Please design the insulating body of a 40.5 kV fuse link. It holds a wound core, 50 mm across its ribs, whose strips reach 48 mm across and need at least 4 mm of sand outside them.

Both ends are alike; distances are from the middle. A metal sleeve, 72.07 mm inside, runs from 253.05 to its end flange, whose underside is at 265.85, with a 0.5 mm cushion beneath. An O-ring of 1.5 mm cord sits next to the sleeve's open end. Over both goes a cap, 74.0 mm inside and 76 mm outside, reaching in to 242.25. There its 1 mm wall turns inward at 45° for 2.5 mm and must lock on the body.

Allow for 2.8 MPa inside, 12 kN of pull at each cap, and a surface at 145 °C, briefly 185 °C. It must insulate in damp indoor air. We build 20,000 a year.

Heat, damp and high voltage point to glazed porcelain. It is turned from an extruded green pug and fired. Firing scatters sizes, so the seats, grooves and ends are diamond ground.

The 57 mm bore leaves 4.5 mm of sand outside the strips. Outside, 75 mm lies almost flush with the caps and gives a 9 mm wall.

Each end steps down twice. The 73.7 mm seat clears the cap by 0.15 mm a side. The 71.77 mm seat leaves 0.15 mm for cement under the sleeve and squeezes the O-ring to 1.115 mm, or 26%. The step stands 2.2 mm from the sleeve, so the ring has room to bulge.

A groove 1.7 mm deep, with a 45° face, takes the cap's lip. The corners at its bottom are rounded to 0.8 mm, because the wall is thin here: 6.65 mm. At 2.8 MPa the hoop stress there is about 13.5 MPa. A 1.5 mm chamfer leads the sleeve on.

The model, in CadQuery:

```python
"""Tube. stock is what the fired tube has on its ground ends."""

from math import radians, tan
import cadquery as cq

BODY_L, UNDERSIZE = 537, 0.5
SKIRT_D = 76
SKIRT_L = 26
CAP_T = 1.2
LIP_ANGLE = 45
SKIM = 0.2
INNER_L = 14
WASHER_T = 0.5
TIGHT = 0.07
BOND = 0.15  # gap over the tube's seats
TUBE_D = 75
TUBE_BORE, TUBE_CHAMFER, SEAT_LEAD = 57, 1.5, 0.1
LOCK_H, LOCK_W, LOCK_R = 1.7, 3, 0.8  # groove for the cap's lip
RING_ROOM = 2.2
BEAD_W = 3.5
SHOULDER = (BODY_L - UNDERSIZE) / 2
RIM = SHOULDER - SKIRT_L
INNER_TOP = SHOULDER - CAP_T
TUBE_END = INNER_TOP - CAP_T - WASHER_T
STEP = INNER_TOP - INNER_L - RING_ROOM
SKIRT_T = CAP_T - SKIM
SKIRT_BORE = SKIRT_D - 2 * SKIRT_T
INNER_D = SKIRT_BORE + TIGHT
LARGE_SEAT = SKIRT_BORE - 2 * BOND
SMALL_SEAT = INNER_D - 2 * (SKIRT_T + BOND)


def seat_line(stock=0):
    """The ground end of the tube, from the glaze outward: groove, large seat, small seat and chamfer."""
    large, small, floor = LARGE_SEAT / 2 + stock, SMALL_SEAT / 2 + stock, LARGE_SEAT / 2 - LOCK_H + stock
    rim, step, end = RIM + stock / 2, STEP + stock / 2, TUBE_END + stock / 2
    return [
        (TUBE_D / 2, rim - BEAD_W), (floor, rim - LOCK_W),
        (floor, rim - LOCK_H / tan(radians(LIP_ANGLE))), (large, rim),
        (large, step - 3 * SEAT_LEAD), (large - SEAT_LEAD, step), (small, step),
        (small, end - TUBE_CHAMFER), (small - TUBE_CHAMFER, end),
    ]


stock = 0

seats = seat_line(stock)
groove_r = seats[1][0]
end = seats[-1][1]
lower_seats = [(x, -y) for x, y in reversed(seats)]

tube = (
    cq.Workplane("XZ")
    .polyline(seats + [(TUBE_BORE / 2, end), (TUBE_BORE / 2, -end)] + lower_seats)
    .close()
    .revolve(360, (0, 0, 0), (0, 1, 0))
    # both corners of each groove's floor
    .edges("%CIRCLE")
    .filter(lambda e: abs(e.radius() - groove_r) < 1e-4)
    .fillet(LOCK_R)
)

result = tube
```
